Right-hand upright of a robot's goods cabinet; 3,000 a year. It bears 180 N and a 55 N door drive. Machine zero: x right, y back, z up.

Outer face x 150, M3: rail y −180, z 477.5 ±40, ±120; rail y −76, z 597.5 ±80, ±160, ±240; buffers y −76, z 319, 876; sensors y −152.5, z 309, 596, with 9 mm lead holes 30 above. M4: rack guides y −92.2, z 664, 895.

Inner face: motor, 13 mm bush at y −128, z 610, M4 at y −93, −141, z 595, 625. Shelves, M4: y −140, 160, z 286, 643, 916.

Floor z 252, M5: x 163, y −135, 20, 150. Back plate y 200, M4: x 163, z 332, 624, 874.

Skin hangers: z 308, 600, 898; M4 at x 163, y 200; hooks (head 12, neck 6, sheet 2) rest at y −132, −28, −132 after sliding 10 forward. Skin ribs: x 187.

Rails, motor and rack guides must agree within tenths, or the rack binds. So they share one flat web, and one laser program cuts all their holes. The sheet is 2 mm DC01, zinc-plated.

Two flanges 22 wide turn outward, one onto the floor and one for the back plate. They stiffen the web, leave the inside free for the goods, and end 15 short of the skin's ribs. An 8 mm relief at their shared corner lets both fold without meeting.

Rails, buffers, sensors and rack guides find clinch nuts in the web, since nobody can hold a nut behind it. The hangers get keyholes: a round hole for the head, 10 behind a 6.4 slot for the neck. Four windows between the rails, screws and motor take out weight.

CAD program (CadQuery, mm):

```python
"""Right frame."""

import cadquery as cq

SHEET = 2
DECK_T = 4
CLEAR = {3: 3.4, 3.5: 3.9, 4: 4.5, 5: 5.5, 6: 6.6, 8: 9}  # ISO 273 medium
CLINCH = {3: 4.2, 4: 5.4, 5: 6.4}  # holes for self-clinching nuts and standoffs
HANGER_Z, LONG_HANGER_Y, SHORT_HANGER_Y = (308, 600, 898), -132, -28  # the middle hanger ends behind the doors' arms
HANGERS = list(zip((LONG_HANGER_Y, SHORT_HANGER_Y, LONG_HANGER_Y), HANGER_Z))
HANGER_HEAD = (5, 12)
HANGER_NECK = 6
HANGER_PLAY = 0.4
HANGER_SLIDE = 10
FLOOR_Z = 248
FRAME_Z = FLOOR_Z + DECK_T
FRAME_X, FRAME_Y0, FRAME_Y1, FLANGE = 150, -192, 200, 22
FLANGE_HOLE = 13  # from the heel of a flange
FOOT_SCREW_Y = (-135, 20, 150)
BACK_SCREW_Z = (332, 624, 874)
SHELF_SCREW_Y = (-140, 160)
FRAME_WINDOWS = [(62, 440, 216, 200), (85, 602, 170, 40), (57, 783, 206, 204), (-131, 783, 66, 204)]  # y, z, length, height
SHELF_Z = (300, 657, 930)
LIP_HOLE = 14
DOOR_TRAVEL, LOW_Z, STAY_Z = 265, 345, 850
HIGH_Z = LOW_Z + DOOR_TRAVEL
LOWER_RAIL_Y, UPPER_RAIL_Y = -180, -76
CARRIAGE_L = 40
RAIL_Z = (LOW_Z + HIGH_Z) / 2
LONG_RAIL_Z = (LOW_Z + STAY_Z) / 2
RAIL_SCREWS = [(y, z + s * v) for y, z, steps in ((LOWER_RAIL_Y, RAIL_Z, (40, 120)), (UPPER_RAIL_Y, LONG_RAIL_Z, (80, 160, 240))) for v in steps for s in (-1, 1)]
YOKE_H = 50
MODULE = 1.5
TEETH = 20
PINION_Y = -128
PINION_R = MODULE * TEETH / 2
RACK_H = 18
RACK_HOLE = 9.5
RACK_GUIDE_D = 8
RACK_GUIDE_Z = {-1: (380, 664), 1: (664, 895)}
RACK_PLAY = 0.3
RACK_GUIDE_OFF = PINION_R + RACK_H - MODULE + RACK_PLAY + RACK_GUIDE_D / 2
LOWER_RACK_Y = PINION_Y - PINION_R - RACK_HOLE
MOTOR_HOLES = [(x, y) for x in (-35, 13) for y in (-15, 15)]
BUFFER_D, SENSOR_HOLE, SENSOR_LEAD, SENSOR_GROMMET_D = 12, 14, 16, 9
BUFFER_Z = {s: (LOW_Z - (CARRIAGE_L + BUFFER_D) / 2, top + (CARRIAGE_L + BUFFER_D) / 2) for s, top in ((-1, HIGH_Z), (1, STAY_Z))}
SHUT_WITHIN = 3  # a door reads shut only where no finger fits
SENSOR_Z = {-1: (LOW_Z, STAY_Z + YOKE_H / 2 - SHUT_WITHIN), 1: (LOW_Z - YOKE_H / 2 + SHUT_WITHIN, HIGH_Z)}


def bent(workplane, end, heel):
    """Section of the web, from its end to the heel, and its flange; the inside radius is one thickness."""
    s = 1 if end > heel else -1
    outside, tip = FRAME_X - SHEET, FRAME_X + FLANGE
    bend = 2 * SHEET
    return (
        workplane.moveTo(outside, end)
        .lineTo(outside, heel + s * bend)
        .tangentArcPoint((outside + bend, heel), relative=False)
        .lineTo(tip, heel)
        .lineTo(tip, heel + s * SHEET)
        .lineTo(outside + bend, heel + s * SHEET)
        .tangentArcPoint((FRAME_X, heel + s * bend), relative=False)
        .lineTo(FRAME_X, end)
        .close()
    )


DRIVE_RAIL_Y = {-1: LOWER_RAIL_Y, 1: UPPER_RAIL_Y}  # the left motor lifts the lower door, the right one the upper
SENSOR_Y = {-1: UPPER_RAIL_Y + 17, 1: LOWER_RACK_Y}  # each door is sensed on its idle side


def web_nuts(side):
    """(y, z) of the clinch nuts in a side frame's web, by thread."""
    return {3: RAIL_SCREWS + [(DRIVE_RAIL_Y[side], z) for z in BUFFER_Z[side]] + [(SENSOR_Y[side], z - SENSOR_HOLE) for z in SENSOR_Z[side]],
            4: [(PINION_Y + side * RACK_GUIDE_OFF, z) for z in RACK_GUIDE_Z[side]]}


side = 1

relief = 4 * SHEET
foot = bent(cq.Workplane("XZ", origin=(0, FRAME_Y0, 0)), SHELF_Z[-1], FRAME_Z).extrude(-(FRAME_Y1 - relief - FRAME_Y0))
heel = bent(cq.Workplane("XY", origin=(0, 0, FRAME_Z + relief)), FRAME_Y0, FRAME_Y1).extrude(SHELF_Z[-1] - FRAME_Z - relief)
frame = foot.union(heel)

for y, z, length, height in FRAME_WINDOWS:
    window = cq.Workplane("YZ", origin=(FRAME_X, y, z)).rect(length, height).extrude(-SHEET).edges("|X").fillet(15)
    frame = frame.cut(window)

frame = frame.copyWorkplane(cq.Workplane("YZ", origin=(FRAME_X, 0, 0)))
for size, places in web_nuts(side).items():
    frame = frame.pushPoints(places).circle(CLINCH[size] / 2).cutBlind(-SHEET)
frame = (
    frame.pushPoints([(y, z - LIP_HOLE) for y in SHELF_SCREW_Y for z in SHELF_Z] + [(PINION_Y - x, HIGH_Z + y) for x, y in MOTOR_HOLES])
    .circle(CLEAR[4] / 2)
    .cutBlind(-SHEET)
    # keyholes for the side skin's hangers
    .pushPoints([(y + HANGER_SLIDE / 2, z) for y, z in HANGERS])
    .rect(HANGER_SLIDE + 2 * SHEET, HANGER_NECK + HANGER_PLAY)
    .cutBlind(-SHEET)
    .pushPoints([(y + HANGER_SLIDE, z) for y, z in HANGERS])
    .circle(HANGER_HEAD[1] / 2 + 2 * HANGER_PLAY)
    .cutBlind(-SHEET)
    # centres the gearbox's bush
    .pushPoints([(PINION_Y, HIGH_Z)])
    .circle(13.3 / 2)
    .cutBlind(-SHEET)
)
if side > 0:  # the sensors' leads pass inside
    frame = (
        frame.pushPoints([(SENSOR_Y[side], z + SENSOR_LEAD) for z in SENSOR_Z[side]])
        .circle(SENSOR_GROMMET_D / 2)
        .cutBlind(-SHEET)
    )

frame = (
    frame.copyWorkplane(cq.Workplane("XZ", origin=(0, FRAME_Y1, 0)))
    .pushPoints([(FRAME_X + FLANGE_HOLE, z) for z in BACK_SCREW_Z + HANGER_Z])
    .circle(CLINCH[4] / 2)
    .cutBlind(SHEET)
    .copyWorkplane(cq.Workplane("XY", origin=(0, 0, FRAME_Z)))
    .pushPoints([(FRAME_X + FLANGE_HOLE, y) for y in FOOT_SCREW_Y])
    .circle(CLEAR[5] / 2)
    .cutBlind(SHEET)
)
if side < 0:
    frame = frame.mirror("YZ")

result = frame
```
